This post carries the fixed end of a leaf spring below a vehicle's frame rail. The rail is a mild steel tube, 50 mm wide with 3 mm walls, and its underside is the datum.

A U-shaped spring hanger sits under the post. Its back is 66 mm across and 110 mm along the vehicle, lies 130 mm below the datum and has its own vent hole. The spring's pivot is 173 mm below the datum, centred under the rail.

Worst loads at the pivot are 4 kN upward, 2 kN fore and aft from braking, and 1 kN sideways. They may come together. It works in mud and rain, and the whole frame is welded. We build 480 of these a year.

Braking pushes at the pivot, 173 mm below the rail, so the post is mainly a short cantilever. I turn the long side of a 100 x 50 x 3 tube along the vehicle, where the larger load acts.

- Fore and aft: 2,000 N x 173 mm / 21,300 mm³ = 16 MPa
- Sideways: 1,000 x 173 / 14,500 = 12 MPa
- Upward: 4,000 N / 840 mm² = 5 MPa

Together that is 33 MPa, against 235 for S235. The 50 mm width equals the rail's, so the side walls stand directly under the rail's walls and do not press on its thin floor. The 100 mm length leaves 5 mm of the hanger's back free at each end for a fillet weld.

The piece is a plain square cut, 130 mm long. It needs no hole, because the hanger below is already vented.

The part in CadQuery (millimetres):

```python
"""Hanger post. z = 0 is its foot, on the hanger's back; z runs up to the rail's underside at 130, and y along the vehicle.
TOP, UNDERSIDE and HANGER_Z are heights above the ground."""

import cadquery as cq

TOP = 560
TUBE_H, TUBE_B, TUBE_WALL, TUBE_R = 100, 50, 3, 6
UNDERSIDE = TOP - TUBE_H
HANGER_Z = 330


def rounded_bar(w, h, r, length):
    return cq.Workplane("XY").rect(w, h).extrude(length).edges("|Z").fillet(r)


def tube(w, h, length):
    outer = rounded_bar(w, h, TUBE_R, length)
    inner = rounded_bar(w - 2 * TUBE_WALL, h - 2 * TUBE_WALL, TUBE_R - TUBE_WALL, length)
    return outer.cut(inner)


post = tube(TUBE_B, TUBE_H, UNDERSIDE - HANGER_Z)

result = post
```
